Four identical uprights join bottom, lid and walls of an outdoor power unit. Datum for each: the box's outer vertical edge, at the top face of the bottom plate.

- Bottom plate at height 0 and lid at 535 mm; an M6 screw enters from each, 9 mm in from both outer faces.
- Two walls at right angles, 2.5 mm thick, flush with the outside. Each starts 12.5 mm from the edge; between its screws, one of the two stands back to 17 mm.
- Wall screws M4 from outside, 24.5 mm from the edge, at heights 19, 267.5 and 516 mm.
- Spray mustn't blow straight in beside the walls.
- Loads: 125 N each when the box is lifted by its walls; 125 N each from toolboxes on the lid.
- The edge is exposed to hands and knocks.
- The box holds 400 V mains. Its bottom plate is anodised and earthed; metal within reach must be earthed too.
- 400 a year.

The loads are small, but the section has much to do at once, and it is the same over the whole length. That calls for an extrusion of its own in 6063: 400 posts are 214 m a year, and all that remains is sawing, drilling and tapping for the walls, anodising, and last tapping the ends.

The outer edge has an 8 mm radius and shows as a 12 mm band on both faces. Behind it, two flanges step back by 2.5 mm, so that the walls lie flush. They reach 33 mm from the edge and overlap the walls from behind, which blocks the straight way for spray.

The flanges are 4.5 mm thick and give the M4 screws six turns of thread. Beside the corner, the solid part holds a 5 mm bore along the whole post. It is the core hole for M6, so each end only needs tapping, 16 mm deep.

Anodising insulates the post's ends, and would insulate its M6 threads too, so that nothing would surely earth it. These threads are therefore tapped after anodising, and the lower screw gets a toothed washer under its head that bites through to the metal of the bottom plate. Both ends are tapped so, because the post fits either way up, and a single bare thread could end up at the lid.

CAD program (CadQuery, mm):

```python
"""Corner post. Its lower end, on the bottom plate, lies at z = 9: heights above the plate are z - 9."""

import cadquery as cq

PITCH = {6: 1}
CASE_H = 550
RUBBER_FOOT_H = 5
FLOOR_T = 4
LID_T = 6
PANEL_T = 2.5
POST_BAND = 12
CASE_FLOOR, CASE_CEILING = RUBBER_FOOT_H + FLOOR_T, CASE_H - LID_T
POST_PORT = 9
POST_SCREW = 24.5
CLEAT_SCREW = 19
PANEL_SCREW_Z = (CASE_FLOOR + CLEAT_SCREW, (CASE_FLOOR + CASE_CEILING) / 2, CASE_CEILING - CLEAT_SCREW)

POST_SECTION = [(0, 0, 8), (POST_BAND, 0), (POST_BAND, PANEL_T), (33, PANEL_T), (33, PANEL_T + 4.5), (16, PANEL_T + 4.5, 1), (16, 16, 4),
                (PANEL_T + 4.5, 16, 1), (PANEL_T + 4.5, 33), (PANEL_T, 33), (PANEL_T, POST_BAND), (0, POST_BAND)]

post = (
    cq.Workplane("XY", origin=(0, 0, CASE_FLOOR))
    .polyline([p[:2] for p in POST_SECTION])
    .close()
    .extrude(CASE_CEILING - CASE_FLOOR)
)
for x, y, r in [p for p in POST_SECTION if len(p) > 2]:
    middle = (x, y, (CASE_FLOOR + CASE_CEILING) / 2)
    post = post.edges(cq.selectors.NearestToPointSelector(middle)).fillet(r)

port = (
    cq.Workplane("XY", origin=(POST_PORT, POST_PORT, CASE_FLOOR))
    .circle((6 - PITCH[6]) / 2)
    .extrude(CASE_CEILING - CASE_FLOOR)
)
# The M6 threads at both ends are tapped after anodising: the lower screw earths the post, which fits either way up.
lower_thread = cq.Workplane("XY", origin=(POST_PORT, POST_PORT, CASE_FLOOR)).circle(6 / 2).extrude(16)
upper_thread = cq.Workplane("XY", origin=(POST_PORT, POST_PORT, CASE_CEILING)).circle(6 / 2).extrude(-16)
post = post.cut(port).cut(lower_thread).cut(upper_thread)

panel_screws = [(POST_SCREW, z) for z in PANEL_SCREW_Z]
post = post.cut(cq.Workplane("XZ", origin=(0, PANEL_T, 0)).pushPoints(panel_screws).circle(4 / 2).extrude(-4.5))
post = post.cut(cq.Workplane("YZ", origin=(PANEL_T, 0, 0)).pushPoints(panel_screws).circle(4 / 2).extrude(4.5))

result = post
```
